- Encloses a toothed belt on the back of a robot's elbow, and carries the belt's motor.
- Datum: reducer axis on the elbow's machined back face; x toward the motor, z outward.
- Elbow: M4 threads at x 48 and 138, y ±36, under a gasket squeezed to 0.85 mm. The reducer's end, 90 across, lies flush in this face, and the gasket seals on it too. A cable bracket stands beyond x −54.
- Large pulley on the datum axis: 57 across, up to z 13. Belt: 9 wide, centred at z 7.35.
- Motor axis at x 101.6. Its flanged pulley is 42 across. Its 4 mm plate takes four M5 at ±25, ±48 from that axis and slides 1.5 each way. The motor's face lies 18.5 above the belt's middle.
- The belt must be laid on and its tension measured with the case in place; a lid closes that opening.
- Belt pull: 183 N at peak, plus tension.
- IP54; 1,500 a year.

The belt's position sets the height: 7.35 + 18.5 − 4 − 0.85 = 21 mm from gasket to motor plate. I gravity die cast A356, which gives the pocket and the outline with draft, and then face both sides.

The pocket is 14 mm deep. It clears the belt by about 3 mm outward and leaves a 7 mm floor to carry the motor. A 48 mm bore lets the flanged pulley through, with 3 mm all round for the 1.5 mm of slide.

Over the large pulley the floor is milled away to a window of 82 × 60 mm. The belt goes on through it, and a gauge reaches the belt there. Its corners are rounded to 24 mm, which leaves metal for the lid's four M4 threads.

The M5 threads for the motor plate are 14 mm deep and blind. The six M4 screws to the elbow sit in counterbores, so their heads stay below the lid and the motor plate.

Four joints need care for IP54. A case that ended at x −41, close round the pocket, would reach 89 mm past the nearest of the elbow's four threads, and nothing there would hold it down on the gasket. So it takes two more M4 screws at x −45, y ±30, and runs on to x −52. That leaves 2.4 mm of wall outside their counterbores and 2 mm to the cable bracket. I ask the elbow's designer for two M4 threads there, 10 mm deep, which miss the reducer by 7 mm, and the gasket's designer for the same longer outline and two more holes. The motor plate would lie bare on the case and let water through to the 48 mm bore: a ring of non-hardening sealant, 60 mm across, goes round the bore before the motor is fitted, and still lets the plate slide. The joint between motor and plate opens into the same bore, so I ask the plate's designer for the same sealant there. The reducer's end has a 0.8 mm chamfer, which leaves a groove round it in the elbow's face. This groove runs from the pocket, under the gasket, and out past the case's edge at y ±38, where the reducer reaches 45. It is too deep for the gasket to fill, so it is filled flush with the same sealant before the gasket is laid.

The model, in FreeCAD:

```python
"""J4 belt case. Here z = 0 is its face on the gasket, 0.85 mm outward of the brief's datum on the elbow."""

import math
import FreeCAD as App
import Part
from FreeCAD import Vector

PITCH = {2.5: 0.45, 3: 0.5, 4: 0.7, 5: 0.8, 6: 1, 8: 1.25, 10: 1.5, 12: 1.75, 16: 2}
TAP_DRILL = {2.5: 2.05, 3: 2.5, 4: 3.3, 5: 4.2, 6: 5, 8: 6.8, 10: 8.5, 12: 10.2, 16: 14}
CLEAR = {2.5: 2.9, 3: 3.4, 4: 4.5, 5: 5.5, 6: 6.6, 8: 9, 10: 11, 12: 13.5, 16: 18}


def polar(radius, degrees, about=(0, 0)):
    return about[0] + radius * math.cos(math.radians(degrees)), about[1] + radius * math.sin(math.radians(degrees))


def four(u, v, about=(0, 0)):
    return [(about[0] + a * u, about[1] + b * v) for a, b in ((1, 1), (-1, 1), (-1, -1), (1, -1))]


def paired(*spots):
    return [(u, side * v) for u, v in spots for side in (1, -1)]


def oblong(u0, u1, v0, v1, r):
    """A rectangle with round corners. Outlines are lists of circles (u, v, radius), anticlockwise; a negative radius is a hollow."""
    return [(u1 - r, v1 - r, r), (u0 + r, v1 - r, r), (u0 + r, v0 + r, r), (u1 - r, v0 + r, r)]


DRAFT = 1.5
PARTING = -1.5
BELT_PITCH = 3
J4_BELT = (60, 40, 118)


def pitch_radius(teeth):
    return teeth * BELT_PITCH / (2 * math.pi)


def belt_centres(first, second, teeth):
    free = BELT_PITCH * (teeth - (first + second) / 2)
    return (free + math.sqrt(free ** 2 - 8 * (pitch_radius(first) - pitch_radius(second)) ** 2)) / 4


J4_MOTOR_X = belt_centres(*J4_BELT)
BELT_CASE_SPOTS = paired((-45, 30), (48, 36), (138, 36))  # the first pair holds the case down on the gasket beyond the reducer
BELT_CASE_DEPTH = 21
BELT_CASE_ROOM = 14
BELT_CASE = [(-44, 30, 8), (-44, -30, 8), (8, -48, -10), (62, -47, 8), (141, -47, 8), (141, 47, 8), (62, 47, 8), (8, 48, -10)]
BELT_ROOM, BELT_WINDOW = [(0, 0, 33), (J4_MOTOR_X, 0, 27)], ((-32, 50, -30, 30), 24)  # the belt is laid on and its tension measured through the window
J4_PLATE_SPOTS = four(25, 48, (J4_MOTOR_X, 0))
BELT_LID_SPOTS = paired((-33, 29), (32, 37))


def tangents(circles, inset=0):
    """For each circle of an outline: where the outline meets it, the middle of its arc, and where it leaves."""
    circles = [(u, v, r - inset) for u, v, r in circles]
    normals = []
    for (u, v, r), (p, q, s) in zip(circles, circles[1:] + circles[:1]):
        normals.append(math.degrees(math.atan2(q - v, p - u) - math.acos((r - s) / math.hypot(p - u, q - v))))
    arcs = []
    for k, (u, v, r) in enumerate(circles):
        turn = (normals[k] - normals[k - 1]) % 360 - 360 * (r < 0)
        arcs.append([polar(r, normals[k - 1] + turn * part, (u, v)) for part in (0, 0.5, 1)])
    return arcs


def outline(circles, z=0, inset=0):
    """The closed line that runs round a list of circles."""
    arcs = [[Vector(u, v, z) for u, v in arc] for arc in tangents(circles, inset)]
    edges = []
    for (a, middle, b), following in zip(arcs, arcs[1:] + arcs[:1]):
        edges.append(Part.Arc(a, middle, b).toShape())
        edges.append(Part.LineSegment(b, following[0]).toShape())
    return Part.Wire(edges)


def prism(circles, z, height):
    return Part.Face(outline(circles, z)).extrude(Vector(0, 0, height))


def drafted(circles, bottom, top, draft=DRAFT):
    """An outline given on the parting plane, drawn from one height to another with draft."""
    slope = math.tan(math.radians(draft))
    return Part.makeLoft([outline(circles, z, (z - PARTING) * slope) for z in (bottom, top)], True, True)


def tapped(spots, size, depth, over=0.5):
    """Blind tapped holes in the back of the case, with the thread's size and length."""
    core = TAP_DRILL[size] / 2
    tip = core * math.tan(math.radians(20))
    thread_end = BELT_CASE_DEPTH - depth
    drill_end = thread_end - 2 * PITCH[size]
    thread = Part.makeCylinder(size / 2, depth + over, Vector(0, 0, thread_end))
    drill = Part.makeCylinder(core, thread_end - drill_end, Vector(0, 0, drill_end))
    point = Part.makeCone(0, core, tip, Vector(0, 0, drill_end - tip))
    tool = thread.fuse(drill).fuse(point)
    return [tool.translated(Vector(u, v, 0)) for u, v in spots]


def belt_case_casting():
    room = drafted(BELT_ROOM, PARTING, BELT_CASE_ROOM, draft=2)
    far = [e for e in room.Edges if e.CenterOfMass.z > BELT_CASE_ROOM - 0.01]
    room = room.makeFillet(1.5, far)
    return drafted(BELT_CASE, 0, BELT_CASE_DEPTH).cut(room)


case = belt_case_casting()

# window and motor bore
case = case.cut(prism(oblong(*BELT_WINDOW[0], BELT_WINDOW[1]), BELT_CASE_ROOM - 2, 11))
case = case.cut(Part.makeCylinder(48 / 2, 8 + 0.5, Vector(J4_MOTOR_X, 0, BELT_CASE_DEPTH - 8)))

# counterbored screw holes
holes = []
for u, v in BELT_CASE_SPOTS:
    holes.append(Part.makeCylinder(CLEAR[4] / 2, BELT_CASE_DEPTH, Vector(u, v, -0.2)))
    holes.append(Part.makeCylinder(8 / 2, 10 + 0.5, Vector(u, v, BELT_CASE_DEPTH - 10)))

# tapped holes for the motor plate and the lid
holes += tapped(J4_PLATE_SPOTS, 5, 14)
holes += tapped(BELT_LID_SPOTS, 4, 9)
for hole in holes:
    case = case.cut(hole)

result = case.removeSplitter()
Part.show(result)
```
